Three braces meet at each arm of our cargo drone, and this part ties them to the arm: a level aluminium tube, 70 mm in diameter, that mustn't be drilled here. Datum is the tube's axis.

Two ties lie level with the axis. Their upright pins stand 68.7 mm to either side, and the ties lean 22.5° inward from square. The strut's pin lies 62 mm below the axis, across the tube; the strut runs inward and down, 38° to 44° below level.

Every brace ends in a fork with a 10.8 mm slot, 25 mm deep from the pin's centre, and an 8 mm pin. At proof load the strut pulls with 11 kN and each tie pushes with up to 11.4 kN. The position along the tube is set at assembly, then fixed. On its outward side the part butts on the fold sleeve, a fitting 82 mm in diameter that is clamped to the same tube. Outdoor use, 320 a year.

The tube may not be drilled and the position is set late, so the part is a split clamp. It is milled from 7075 plate, because the whole outline, with bore and three tongues, can be cut in one direction.

The bore is 70.15 mm, so the collar slides until two M5 screws draw a 2 mm slit together above the tube. The ring is 84 mm outside, nearly 7 mm thick, and fillets of 5.5 mm lead the tongues into it.

Each tongue is 10 mm thick, which leaves 0.4 mm a side in the fork. A tie's pin, the most loaded, bears 11,400/(8 x 10) = 143 MPa. The pin holes are 8.2 mm.

The forks' depth limits the width along the tube. At 40 mm, the strut tongue's corner reaches 23.2 mm along the flattest strut's line, so it clears the 25 mm throat by 1.8 mm.

The part in CadQuery (millimetres):

```python
"""Brace collar."""

from math import cos, hypot, radians, sin
import cadquery as cq

ARMS = 8
STEP = 360 / ARMS
HALF = radians(STEP / 2)
ARM_Z = 675
FOLD_R = 1040
CLAMP_R = (280, 460)
CLEAR = {3: 3.4, 4: 4.5, 5: 5.5, 6: 6.6, 8: 9}  # ISO 273, medium
LEAD_IN = 0.5
TUBE_D = 70
GRIP_D = TUBE_D + 0.15  # slit bores, open
SLIT = 2
SLEEVE_L = 108
RIB_W = 20
BAR_Z = 226
TONGUE_T, TONGUE_R, PIN_HOLE = 10, 12, 8.2
BAR_LUG_H = 38
COLLAR_D, COLLAR_W, COLLAR_EAR_Z, COLLAR_FILLET, STRUT_Z = 84, 40, 57, 5.5, -62
COLLAR_R = FOLD_R - SLEEVE_L - COLLAR_W / 2  # it butts on the fold sleeve
COLLAR_SCREWS = [(50, side * COLLAR_W / 4) for side in (-1, 1)]
BRACE_PINS = hypot(COLLAR_R - CLAMP_R[1], ARM_Z + STRUT_Z - BAR_Z - BAR_LUG_H)
TIE_Y = (COLLAR_R * sin(HALF) - BRACE_PINS / 2) / cos(HALF)


def on_circle(edge, radius):
    """Whether an edge along z lies on a circle about the origin."""
    centre = edge.Center()
    return abs(hypot(centre.x, centre.y) - radius) < 0.01


def is_rim(edge, radius):
    """Whether an edge is a round one of that radius."""
    return edge.geomType() == "CIRCLE" and abs(edge.radius() - radius) < 0.01


def collar_body():
    ear = cq.Workplane("XY").box(RIB_W, COLLAR_EAR_Z, COLLAR_W, centered=(True, False, True))
    ties = cq.Workplane("XY").box(2 * (TIE_Y + TONGUE_R), TONGUE_T, COLLAR_W)
    strut_l = TONGUE_R - STRUT_Z
    strut = cq.Workplane("XY").box(TONGUE_T, strut_l, COLLAR_W).translate((0, -strut_l / 2, 0))
    return (
        cq.Workplane("XY")
        .cylinder(COLLAR_W, COLLAR_D / 2)
        .union(ear)
        .union(ties)
        .union(strut)
        .edges("|Z")
        .filter(lambda e: on_circle(e, COLLAR_D / 2))
        .fillet(COLLAR_FILLET)
    )


def make_brace_collar():
    """The tube runs along z, and y is up; two tongues take the ties, the third the strut."""
    bore = cq.Workplane("XY").circle(GRIP_D / 2).extrude(COLLAR_W, both=True)
    slit = cq.Workplane("XY").box(SLIT, COLLAR_EAR_Z, COLLAR_W, centered=(True, False, True))
    tie_pins = (
        cq.Workplane("XZ")
        .pushPoints([(-TIE_Y, 0), (TIE_Y, 0)])
        .circle(PIN_HOLE / 2)
        .extrude(TONGUE_T, both=True)
    )
    strut_pin = cq.Workplane("YZ").center(STRUT_Z, 0).circle(PIN_HOLE / 2).extrude(TONGUE_T, both=True)
    threads = cq.Workplane("YZ").pushPoints(COLLAR_SCREWS).circle(5 / 2).extrude(RIB_W, both=True)  # M5 beyond the slit
    clearance = cq.Workplane("YZ").pushPoints(COLLAR_SCREWS).circle(CLEAR[5] / 2).extrude(RIB_W / 2)
    return (
        collar_body()
        .cut(bore)
        .edges()
        .filter(lambda e: is_rim(e, GRIP_D / 2))
        .chamfer(LEAD_IN)
        .cut(slit)
        .cut(tie_pins)
        .cut(strut_pin)
        .cut(threads)
        .cut(clearance)
    )


result = make_brace_collar()
```
